- Holds the moving end of a cable chain upright behind a robot's swing head.
- Datum: the head block's rear face and underside, mid-width.
- Head block: 88 wide, 16 high, M4 threads at x ±22, 8 up.
- A cover on the block rises to 96 and ends 0.3 in front of the rear face.
- Chain bracket: lies against the forward side, M3 x 8 screws through 5 mm of bracket, at x ±18, 107 and 125 up. It is 60 wide; the chain's pin lies 145 up.
- Free space behind: 5 mm, then a fixed tower that the head slides past.
- Load: about 5 N from the chain in any direction.
- Need: 300 a year.

Only 5 mm is free behind the head, so the plate must be flat, thin and without standing screw heads. I use 4 mm sheet of 5052-H32, laser cut, then countersunk and tapped. The M4 heads lie flush and 1 mm stays free.

Four millimetres also gives the M3 threads eight turns. The bracket's screws enter 3 mm and don't come out behind.

The plate is 130 mm high. It is 76 mm wide at the foot, for a broad stand on the block, and narrows to 56 mm at the top, just inside the bracket.

For 5 N forward or back at the pin, bending at the screw line is 5 x 137 = 685 N mm. With the countersinks taken off, the section modulus is 58 x 4² / 6 = 155 mm³, so the stress is 4.4 MPa, far below yield.

The part in build123d (millimetres):

```python
"""Back plate. The origin lies 47 in front of the head block's rear face, at mid-width and level with its underside; y points to the rear and z up."""

import math
from build123d import *

ADD, CUT = Mode.ADD, Mode.SUBTRACT
BACK = (0, 1, 0)
CLEARANCE = {2: 2.4, 3: 3.4, 4: 4.5, 5: 5.5, 6: 6.6}  # ISO 273 medium


def sin(angle):
    return math.sin(math.radians(angle))


def cos(angle):
    return math.cos(math.radians(angle))


def grid(columns, rows, dx, dy, centre=(0, 0)):
    return [(centre[0] + (i - (columns - 1) / 2) * dx, centre[1] + (j - (rows - 1) / 2) * dy) for j in range(rows) for i in range(columns)]


def facing(way, points):
    """Places on a face, each with its z pointing out of the face."""
    return [Plane(origin=p, z_dir=way).location for p in points]


HEAD_BACK = 47
BACK_PLATE_T, BACK_PLATE_SCREWS = 4, [(-22, 8), (22, 8)]
LINK_W = 60
BRACKET_SCREWS = grid(2, 2, 36, 18, (0, -29))
CHAIN_FRONT_Z = 145


def corners(points, closed=True):
    """Each corner (x, y) or (x, y, radius) as the start, middle and end of its blend."""
    out = []
    for k, p in enumerate(points):
        here = Vector(p[0], p[1])
        if len(p) < 3 or not p[2] or not closed and k in (0, len(points) - 1):
            out.append((here, None, here))
            continue
        a, b = ((Vector(*points[j][:2]) - here).normalized() for j in (k - 1, (k + 1) % len(points)))
        half = a.get_angle(b) / 2
        reach = p[2] * cos(half) / sin(half)
        out.append((here + a * reach, here + (a + b).normalized() * (p[2] / sin(half) - p[2]), here + b * reach))
    return out


def outline(points):
    """The face inside a polygon whose corners may carry a radius."""
    blends, edges = corners(points), []
    for (start, middle, end), following in zip(blends, blends[1:] + blends[:1]):
        if middle is not None:
            edges.append(Edge.make_three_point_arc(start, middle, end))
        if (following[0] - end).length > 1e-6:
            edges.append(Edge.make_line(end, following[0]))
    face = Face(Wire(edges))
    return face if face.normal_at().Z > 0 else -face


def both_sides(half):
    """A polygon that is symmetric about x = 0, from its right half."""
    return [*half, *((-p[0], *p[1:]) for p in reversed(half) if p[0])]


def prism(points, z, plane=Plane.XY, mode=ADD, taper=0):
    extrude(plane.offset(z[0]) * outline(points), amount=z[1] - z[0], dir=plane.z_dir, taper=taper, mode=mode)


def rounds(places, d, z, mode=ADD):
    with Locations(*(p * Pos(0, 0, min(z)) for p in places)):
        Cylinder(d / 2, abs(z[1] - z[0]), align=(Align.CENTER, Align.CENTER, Align.MIN), mode=mode)


def drilled(places, d, depth, start=0):
    rounds(places, d, (-depth, start), CUT)


def sunk(places, top, bottom):
    with Locations(*places):
        Cone(bottom / 2, top / 2, (top - bottom) / 2, align=(Align.CENTER, Align.CENTER, Align.MAX), mode=CUT)


def countersunk(places, m, depth):
    """For ISO 10642 heads."""
    drilled(places, CLEARANCE[m], depth)
    sunk(places, 2.24 * m, CLEARANCE[m])


def on_back(y, points, centre=(0, 0)):
    return facing(BACK, [(centre[0] + x, y, centre[1] + z) for x, z in points])


with BuildPart() as part:
    prism(both_sides([(38, 0, 3), (38, 40, 6), (LINK_W / 2 - 2, 80, 6), (LINK_W / 2 - 2, CHAIN_FRONT_Z - 15, 3)]), (-HEAD_BACK - BACK_PLATE_T, -HEAD_BACK), Plane.XZ)
    countersunk(on_back(HEAD_BACK + BACK_PLATE_T, BACK_PLATE_SCREWS), 4, BACK_PLATE_T)
    drilled(on_back(HEAD_BACK + BACK_PLATE_T, BRACKET_SCREWS, (0, CHAIN_FRONT_Z)), 3, BACK_PLATE_T)

result = part.part
```
